- Holds the outer ring of a crossed roller bearing in a robot's elbow joint.
- Datum: joint axis and the bearing's outer end face; heights away from the bearing.
- Bearing: 80 mm outside; its outer ring is bored 66 mm, and the inner ring, 64 mm across, turns.
- Bearing case: aluminium, 101 mm across, its face 0.02 mm behind the bearing's, so that clamping nips the bearing first.
- Twelve M4 cap screws on a 93 mm circle pull everything together; their heads are 7 mm wide and 4 mm high.
- The housing round it is bored 111 mm.
- A flange, 102 mm across, turns at height 9 mm; its 57 mm neck passes through the middle.
- The forearm's housing turns with the flange: 120 mm across, bored 102 mm, its end at height 7 mm.
- Tilting moment: about 150 N m, reversing.
- Light grease; sealed space.
- 100 a year.

The ring has to press on the bearing's outer ring, bend by 0.02 mm and then sit flat on the case. C45 steel is three times as stiff as aluminium and stands the bending between bearing and screws. It is turned from tube, then drilled and counterbored on the mill, and blackened.

The bore is 72 mm: it laps the bearing by 4 mm all round and clears the turning inner ring by 4 mm.

Thickness is 6.5 mm, half the bearing's width. Screw heads on top of that would reach 10.5 mm and hit the flange at 9 mm. Counterbores 2.5 mm deep bring them down to 8 mm and leave 4 mm of steel under each head. The heads then stand 1 mm inside the bore of the forearm's housing, and the ring stops 0.5 mm short of that housing's end, so it can't be made thicker than this.

The counterbores are 8 mm wide and end at a diameter of 101 mm, so the outside is 105 mm, leaving 2 mm of wall. The tilting moment adds at most 4 x 150 / (12 x 0.093) = 540 N per screw.

CAD program (build123d, mm):

```python
"""Medium clamp ring. The bearing's outer end face lies at Z = 6, and the brief's heights run from there toward -Z."""

import math
from types import SimpleNamespace
from build123d import *

CLEARANCE = {3: 3.4, 4: 4.5, 5: 5.5, 6: 6.6, 8: 9}
CAP_HEAD = {3: 5.5, 4: 7, 5: 8.5, 6: 10, 8: 13}  # ISO 4762
EDGE = 0.4  # lead-in chamfer of turned pieces
SLIP = 0.02
CIRCLIP = {15: (1, 14.3, 3.6, 2.2), 20: (1.2, 19, 4, 2.6), 22: (1.2, 21, 4.2, 2.8)}  # DIN 471: thickness, groove, lug, width
DOWN = (Align.CENTER, Align.CENTER, Align.MAX)
GAP = 1  # between the two sides of a joint
RATIO = 100
EFFICIENCY = 0.78
RING_BOLTS = 12
STANDOFF = 13
BOARD = 1.6
STAR = 2
READER = (4, 8, 2)
THRUST = 0.8
LINING = 0.5
SPRING_ROOM = 2
CLUTCH_PLAY = 0.2
BIG_DRIVE = SimpleNamespace(  # brake, encoders and board of the three large joints
    name="Big", seat=22, bore=18, tube=16, tube_bore=13, seal_washer=(30, 17), ring=36, out_ring=30, star=(17, 25), shim=30, pin_r=22.5, standoff_r=30, leads_r=33, leads_d=7,
    board=90, port_plug=(22, -24), shaft_plug=(9, 30), poles=14, motor_plug=41, motor_poles=10, cable=6)


def disc_force(outer, inner, thick, free, fitted):
    """Of a disc spring, by EN 16984. With a cone of 1.5 thicknesses or more it hardly changes over the second half of the travel."""
    ratio, cone, travel = outer / inner, (free - thick) / thick, (free - fitted) / thick
    k = ((ratio - 1) / ratio) ** 2 / ((ratio + 1) / (ratio - 1) - 2 / math.log(ratio)) / math.pi
    return 4 * 206000 / 0.91 * thick ** 4 / (k * outer ** 2) * travel * ((cone - travel) * (cone - travel / 2) + 1)


def joint_size(**sizes):
    """One size of joint. Z is its axis, from the output end of the housing toward the cap; the side port points along X."""
    j = SimpleNamespace(**sizes)
    j.flange_z = (-GAP - j.socket_deep, -3)
    j.roller_z = j.flange_z[1] + 1 + j.bolt + j.clamp
    j.boss_z = j.roller_z + j.roller[2] + j.hub
    j.spline_z = j.boss_z + j.cup
    j.shield_z = j.spline_z + j.spline_w
    j.web_z = j.shield_z + j.shield
    j.front_z = j.shield_z + j.seal[1] + 2
    j.stack_z = j.front_z + j.ball[2] + 3
    j.rear_z = j.stack_z + j.stack + j.winding + 1
    j.back_z = j.rear_z + j.ball[2] + 2
    j.clutch_z = j.back_z + 0.5
    j.star_z = j.clutch_z + THRUST + LINING
    j.spring_z = j.star_z + STAR + LINING + THRUST
    j.clip_z = j.spring_z + SPRING_ROOM
    j.clutch_shim = round(SPRING_ROOM - 2 * j.disc[2], 2)
    j.ring_z = j.clip_z + CIRCLIP[j.drive.seat][0]
    j.board_z = j.back_z + STANDOFF
    j.out_ring_z = j.board_z + BOARD + READER[2] + 1
    j.nut_z = j.boss_z + j.boss_w
    j.flange_seat = j.nut_z + j.nut - 0.5 - j.flange_bolt_l
    j.boss_r = j.stator / 2 + j.boss_wall
    j.case_z = j.shield_z - j.collar if j.collar else j.spline_z
    j.ball_seat = j.ball[1] + 1.5 * SLIP  # G7
    j.rated = round(j.torque * RATIO * EFFICIENCY)
    j.clutch_force = round(disc_force(2 * j.drive.star[0], j.drive.seat + CLUTCH_PLAY, *j.disc))  # the two linings slip at 1.03 to 1.09 times the joint's peak torque
    return j


MEDIUM = joint_size(  # elbow
    name="Medium", barrel=120, cross=62, port=66, port_d=112, rim=(111, 132), top=143, crown=3, cap_r=5, lug=(53, 5.5), lugs=(45, 135, 225, 315), band=2, port_screw=(5, 12), screw_z=7,
    wall=4.5, web=9, boss_wall=4, socket=102, socket_deep=13, roller=(50, 80, 13), clamp=4, ring=(105, 6.5), hub=3, bolt=4, bolt_l=65, flange_bolt=6, flange_bolt_l=40, nut=7,
    gear=25, teeth_d=63.5, cup=22, boss=40, boss_w=4, boss_bore=20, boss_pcd=30, boss_hole=6.6, boss_dowel=(4, 28), dowel_pcd=34, spline_d=85, spline_w=10, spline_pcd=75,
    shield=4, shield_d=101, collar=3, pilot=82, case_d=101, case_pcd=93, dowel_l=20,  # its spline is screwed into a collar of the shield, and the case's bolts pass outside it
    seal=(32, 4), ball=(25, 37, 7), ball_grip=0.01, stator=70, stator_bore=51, stack=23, winding=4, rotor_bore=40, torque=1.6, peak=150, speed=180, drive=BIG_DRIVE,
    disc=(0.5, 1.25, 0.65))


def polar(r, angle, z=0):
    return r * math.cos(math.radians(angle)), r * math.sin(math.radians(angle)), z


def circle_of(pcd, count, z=0, start=0):
    return [polar(pcd / 2, start + 360 * k / count, z) for k in range(count)]


def section(*points, edge=EDGE):
    """Half the section of a round piece, from (diameter, z) corners; its square outside corners get a lead-in."""
    corners = [Vector(d / 2, z) for d, z in points]
    ring = list(zip(corners[-1:] + corners[:-1], corners, corners[1:] + corners[:1]))
    sense = sum(b.cross(c).Z for _, b, c in ring)
    eased = []
    for a, b, c in ring:
        outside = (b - a).cross(c - b).Z * sense > 0 and abs((b - a).dot(c - b)) < 1e-6 and b.X > 0
        lead = min(edge, (b - a).length * 0.4, (c - b).length * 0.4) if outside else 0
        eased += [b + (a - b).normalized() * lead, b + (c - b).normalized() * lead] if lead else [b]
    with BuildSketch(Plane.XZ) as sketch:
        Polygon(*(eased if sense > 0 else eased[::-1]), align=None)
    return sketch.sketch


def ring_section(outer, inner, z0, z1, edge=EDGE):
    return section((inner, z0), (outer, z0), (outer, z1), (inner, z1), edge=edge)


def bore(d, deep):
    """A hole down from each of the current locations."""
    Cylinder(d / 2, deep, align=DOWN, mode=Mode.SUBTRACT)


def ring_bolts(j, z=0):
    """The bolts that draw bearing, gear and shield against the housing's web."""
    return circle_of(j.case_pcd, RING_BOLTS, z, 180 / RING_BOLTS)


def clamp_ring_section(j):
    """Half as thick as the bearing is wide, or more."""
    return ring_section(j.ring[0], j.roller[1] - 8, j.roller_z - j.ring[1], j.roller_z)


j = MEDIUM

with BuildPart() as ring:
    revolve(clamp_ring_section(j), Axis.Z)
    with Locations(*ring_bolts(j, j.roller_z)):
        bore(CLEARANCE[j.bolt], j.clamp)
    with Locations(*ring_bolts(j, j.roller_z - j.clamp)):
        bore(CAP_HEAD[j.bolt] + 1, j.ring[1])

result = ring.part
```
